A robotic mower is carried by a loop at the tail of its hood. The loop is a channel, open below; this part closes it and is what the fingers feel.

Positions in mm from the lawn under the axle, y to the tail, z up:
- Inner edge of the loop round the corners (0, 280), (±45, 276), (±89, 256), rounded with radii of 200, 110 and 30; outer edge round the corners (0, 302), (±62, 295), (±115, 256), with radii of 250, 90 and 55. The channel's walls are 3 thick.
- The inner wall starts near y 210 and ends at z 168; the outer wall ends at z 154.8.
- Three 6 mm bosses with pilot holes for 2.9 mm screws end at z 162, at (0, 288.5) and (±86.5, 263.8).
- The body's floor below the fingers is at z 127, out to about x ±70; fingers need at least 25 mm above it. Under the loop's front ends the body stands at z 154.5.
- Fingers pull up with 160 N in a jerk.
- Outdoors all year, with no sharp edge or screw head against the hand.

We need 30,000 a year.

Fingers press this part upward into the hood, so it needs firm seats more than strong screws. It is a shallow trough, injection moulded in ASA for the sunlight, with a 2 mm wall.

Its underside lies at z 155.5, which leaves 28.5 mm for the fingers. Three seats meet the bosses at z 162. The rim stops 0.2 mm short of the hood's inner wall, so if the trough gives under the 160 N, that wall backs it up. Along the outer wall it keeps a gap of 0.5 to 0.9 mm and slips in without trimming.

The screws go in from below, in recesses 4.5 mm deep. A 2.4 mm head then lies about 2 mm clear of the skin. Left square, the bevel toward the loop's opening, the trough's ends and the rims of the recesses would be sharp against the hand. So the trough's outside edges below its rim, with both edges of the bevel, have a radius of 0.5 mm, and so has the rim of the middle recess. The rims of the side recesses lie only 0.4 mm from the bevel, which leaves room for 0.2 mm. The hood's outer wall hangs 0.7 mm lower than the trough, and its designer is asked for 0.5 mm on its lower edge too. The hood's inner wall stands 0.3 mm proud of the trough at the seam, where fingertips lie, and the same designer is asked for 0.3 mm on its lower edge. The trough is open upward and its walls lean, so a plain two-part mould makes it, and the parting line ends up in the seam with the hood. A web 7.6 mm wide crosses the trough at each side screw, up to the seat at z 162. Without it, a slot only 0.2 mm wide and about 1.7 mm deep would lie between the screw's recess and the inner wall, and steel that thin won't last in the mould. On the other side, the wall round the recess would run into the trough's outer wall at only about 20°, which would leave the steel sharp edges 4.5 mm deep, where it needs at least 0.8 mm. Beside the web it ends about 1.2 mm thick. The plastic is about 4 mm thick at the webs, so a shallow sink may show on the bevel there.

CAD program (CadQuery, mm):

```python
"""Handle grip."""

import math
import cadquery as cq

WALL = 3  # the hood's walls
DRAFT = math.tan(math.radians(1))
SMALL_CLEAR = 3.4
HOOD = [(0, -132, 400), (66, -123, 8), (124, -76, 70), (131.5, 10, 500), (129, 150, 800), (115, 256, 55), (62, 295, 90), (0, 302, 250)]
HOOD_HOLE = [(0, -28.5, 0), (38, -28.5, 2), (50, -66, 4), (77, -58, 12), (92, -14, 150), (100, 80, 700), (98, 180, 500), (89, 256, 30), (45, 276, 110), (0, 280, 200)]
HANDLE_FROM, HANDLE_LIP_Z = 212, 168
GRIP_SCREWS = [(0, 288.5), (86.5, 263.8), (-86.5, 263.8)]
GRIP_Z, GRIP_SEAT_Z, GRIP_WALL = 155.5, 162, 2
GRIP_EDGE, GRIP_RIMS = 0.5, (0.5, 0.2, 0.2)  # radii against the hand: outside edges, and each recess's rim; the side ones lie close to the bevel
GRIP_WEB = (7.6, 54)  # width and direction of the web across the trough at each side screw; it spares the mould thin steel


def whole(half):
    """A symmetric outline from its left half."""
    return list(half) + [(-p[0], *p[1:]) for p in half[::-1] if p[0]]


def outline(corners, inset=0.0, z=0.0):
    """A closed line through corners (x, y, radius), moved inward by inset. Radii that would run into each other shrink."""
    p, n = [cq.Vector(c[0], c[1], z) for c in corners], len(corners)
    turn = math.copysign(1, sum(a.x * b.y - b.x * a.y for a, b in zip(p, p[1:] + p[:1])))
    sides = [p[(i + 1) % n] - p[i] for i in range(n)]
    ways = [(sides[i - 1].normalized(), sides[i].normalized()) for i in range(n)]
    angles = [math.atan2(a.cross(b).z, a.dot(b)) for a, b in ways]
    runs = [c[2] * math.tan(abs(angle) / 2) for c, angle in zip(corners, angles)]
    fits = [min(1, (sides[i].Length - 0.6) / (runs[i] + runs[(i + 1) % n] + 1e-9)) for i in range(n)]
    bends = []
    for i, ((a, b), angle) in enumerate(zip(ways, angles)):
        at = p[i] + cq.Vector(-a.y - b.y, a.x + b.x, 0) * (turn * inset / (1 + a.dot(b)))
        r = max(corners[i][2] * min(fits[i - 1], fits[i]) - inset * turn * math.copysign(1, angle), 0.3) if runs[i] else 0
        run = r * math.tan(abs(angle) / 2)
        bends.append((at - a * run, at + (b - a).normalized() * (r / math.cos(angle / 2) - r), at + b * run) if r else (at,))
    edges = []
    for bend, following in zip(bends, bends[1:] + bends[:1]):
        if len(bend) > 1:
            edges.append(cq.Edge.makeThreePointArc(*bend))
        edges.append(cq.Edge.makeLine(bend[-1], following[0]))
    return cq.Wire.assembleEdges(edges)


def prism(corners, *levels):
    """A drafted solid: the outline at each level (height, inset)."""
    return cq.Solid.makeLoft([outline(corners, inset, z) for z, inset in levels], True)


def drafted(corners, z0, z1, inset=0.0, draft=DRAFT):
    """The outline at z0, narrowing toward z1."""
    return prism(corners, (z0, inset), (z1, inset + abs(z1 - z0) * draft))


def oblong(x0, x1, y0, y1, r=0):
    return [(x0, y0, r), (x1, y0, r), (x1, y1, r), (x0, y1, r)]


def peg(x, y, z0, z1, d, draft):
    """A round boss or hole, d across at z0 and growing toward z1 by its draft."""
    height = abs(z1 - z0)
    return cq.Solid.makeCone(d / 2, d / 2 + height * draft, height, cq.Vector(x, y, z0), cq.Vector(0, 0, z1 - z0))


def creases(solid, end):
    """The sharp edges below the lip: the level ones, and those up the end faces, which stand at y = end."""
    found = []
    for edge in solid.Edges():
        a, b = edge.startPoint(), edge.endPoint()
        level = abs(a.z - b.z) < 0.001
        if edge.Center().z < HANDLE_LIP_Z and (level or max(a.y, b.y) < end + 1):
            found.append(edge)
    return found


def grip_form(inset):
    """The handle's underside as a solid, open upward."""
    inner = prism(whole(HOOD_HOLE), (GRIP_Z - 5, -9 - inset), (GRIP_Z + 4 + inset / 2, -0.2 - inset * 1.1), (180, 0.2 - inset))
    outer = prism(whole(HOOD), (GRIP_Z + inset, WALL + 0.8 + inset), (175, WALL + 0.5 + inset))
    ends = drafted(oblong(-150, 150, HANDLE_FROM + 16, 330), 175, 150, inset)
    form = outer.intersect(ends).clean().cut(inner)
    form = form.fillet(GRIP_WALL / 2 if inset else GRIP_EDGE, creases(form, HANDLE_FROM + 16 + inset))
    if inset == GRIP_WALL:
        width, angle = GRIP_WEB
        web = drafted(oblong(-8, 8, -width / 2, width / 2), GRIP_SEAT_Z, GRIP_Z, draft=-DRAFT)
        for (x, y), way in zip(GRIP_SCREWS[1:], (angle, -angle)):
            form = form.cut(web.rotate(cq.Vector(0, 0, 0), cq.Vector(0, 0, 1), way).translate(cq.Vector(x, y, 0)))
    form = form.cut(*[peg(x, y, GRIP_SEAT_Z - GRIP_WALL + inset, 150, 6.4 + 2 * inset, DRAFT) for x, y in GRIP_SCREWS])
    if not inset:
        for (x, y), radius in zip(GRIP_SCREWS, GRIP_RIMS):
            rim = [edge for edge in form.Edges() if abs(edge.Center().z - GRIP_Z) < 0.01 and math.hypot(edge.Center().x - x, edge.Center().y - y) < 4]
            form = form.fillet(radius, rim)
    return form


def make_grip():
    """Grey underside of the loop handle."""
    above = cq.Workplane("XY", origin=(0, 0, HANDLE_LIP_Z - 0.2)).box(400, 800, 20, centered=(True, True, False))
    screws = cq.Workplane("XY", origin=(0, 0, GRIP_Z)).pushPoints(GRIP_SCREWS).circle(SMALL_CLEAR / 2).extrude(170 - GRIP_Z)
    return (
        cq.Workplane(obj=grip_form(0))
        .cut(above)
        .cut(cq.Workplane(obj=grip_form(GRIP_WALL)))
        .cut(screws)
    )


result = make_grip()
```
